A stationary cup must keep a pump's liquid (water, glycol or dilute cleaner, 0 to 75 °C, 1.4 bar) off the motor while a ring magnet outside it turns an impeller inside. Forwards from the frame's seat for its flange, the ring's 36.5 mm bore spans −19 to −1 mm, with its carrier's floor at −24 mm; the impeller's 29.8 mm can spans −20.5 to 4.5 mm, and its 40 mm disc starts at 12.5 mm; a fixed 5.9 mm ceramic spindle starts at −21.5 mm, with a 0.5 mm deep flat over its first 7 mm and a 10 × 1.5 mm thrust washer seated at −16 mm. The casing meets the flange at 3 mm with a 49 × 2.5 mm O-ring, a 47 mm chamber bore, a 71.5 mm skirt and four 3.5 mm screws on a 32 mm radius; we build 20,000 pumps a year.

The wall between the magnets is 1.3 mm, because a thicker one would take up clearance. It leaves about 0.9 mm to the ring outside and to the can inside, at the closest points. Pressure puts only 0.14 × 16.1 / 1.3 = 1.7 MPa into it.

The flat floor works harder. At 1.5 mm thick and 15.8 mm in radius, taken as a plate clamped at its edge, it sees 0.75 × 0.14 × (15.8/1.5)² = 12 MPa. PP-GF30 suits the hot water and cleaners, and a plastic wall carries no eddy currents.

The cup is injection moulded round the spindle. A 5.5 mm boss grips it, fills its flat so that it cannot turn, and traps the washer against the flat's end.

The flange's 71.2 mm rim centres the cup in the casing's skirt, with 0.15 mm to spare all round. Ahead of the flange the wall rises and folds back to a 46.6 mm spigot, which stands inside the O-ring and clears the chamber by about 0.3 mm all round. The fold is hollow behind, about 2 mm thick instead of a solid 7 mm ring that would sink.

The model, in build123d:

```python
"""Rear cup. Moulded round the end of the spindle; its boss traps the rear washer against the end of the flat."""

from math import radians, tan
from build123d import *

LONG_DRAFT = 0.6
SCREW_HOLE = 3.9
RIM_R = 35.75
SCREW_CIRCLE_R = 32
CUP_AT, CUP_FLANGE_T, CUP_R, CUP_WALL, CUP_DEPTH, CUP_SPIGOT_R, CUP_SPIGOT_H = 30, 3, 16.1, 1.3, 21.5, 23.3, 9
SPINDLE_D = 5.9
SPINDLE_L = 47
SPINDLE_LEAD = 0.8
FLAT = 0.5
SPINDLE_FLAT_L = 7
WASHER_D = 10
WASHER_T = 1.5
REAR_WASHER_AT = CUP_AT - CUP_DEPTH + SPINDLE_FLAT_L - WASHER_T
CASING_SCREWS = [(SCREW_CIRCLE_R, 0), (0, SCREW_CIRCLE_R), (-SCREW_CIRCLE_R, 0), (0, -SCREW_CIRCLE_R)]


def lean(depth, angle=LONG_DRAFT):
    return depth * tan(radians(angle))


def outline(*points, plane=Plane.XZ):
    """A closed figure through (u, v) or (u, v, corner radius); on XZ it is a half section to revolve."""
    with BuildSketch(plane) as figure:
        Polygon(*[p[:2] for p in points], align=None)
        for p in points:
            if len(p) == 3:
                fillet(figure.vertices().sort_by_distance((p[0], p[1], 0))[0], p[2])
    return figure.sketch


def make_spindle(stock=0):
    """Round where the bush runs; each end has a tapered nose, and a flat that keeps its washer from turning."""
    r, tip_r, nose = SPINDLE_D / 2 + stock, SPINDLE_D / 2 - SPINDLE_LEAD, 1.5 * (SPINDLE_LEAD + stock)
    with BuildPart() as spindle:
        revolve(outline((0, 0), (tip_r, 0), (r, nose), (r, SPINDLE_L - nose), (tip_r, SPINDLE_L), (0, SPINDLE_L)), Axis.Z)
        with Locations((0, -SPINDLE_D / 2, 0), (0, -SPINDLE_D / 2, SPINDLE_L)):
            Box(SPINDLE_D, 2 * FLAT, 2 * SPINDLE_FLAT_L, mode=Mode.SUBTRACT)
    return spindle.part


floor_r, top, boss = CUP_R - lean(CUP_DEPTH + CUP_SPIGOT_H), CUP_SPIGOT_H, REAR_WASHER_AT - CUP_AT
with BuildPart() as cup:
    revolve(outline((0, -CUP_DEPTH - 1.5), (floor_r + CUP_WALL, -CUP_DEPTH - 1.5, 2), (CUP_R + CUP_WALL, top - 2, 0.6), (CUP_SPIGOT_R - 2.3, top - 2, 0.6),
                    (CUP_SPIGOT_R - 2, 0), (RIM_R - 0.15, 0), (RIM_R - 0.15, CUP_FLANGE_T), (CUP_SPIGOT_R, CUP_FLANGE_T), (CUP_SPIGOT_R - 0.4, top, 1),
                    (CUP_R, top, 1), (floor_r, -CUP_DEPTH, 0.7), (WASHER_D / 2 + 0.2, -CUP_DEPTH, 0.5), (WASHER_D / 2, boss), (0, boss)), Axis.Z)
    with Locations((0, 0, -CUP_DEPTH)):
        add(make_spindle(), mode=Mode.SUBTRACT)
    with Locations(*CASING_SCREWS):
        Hole(SCREW_HOLE / 2)

result = cup.part
```
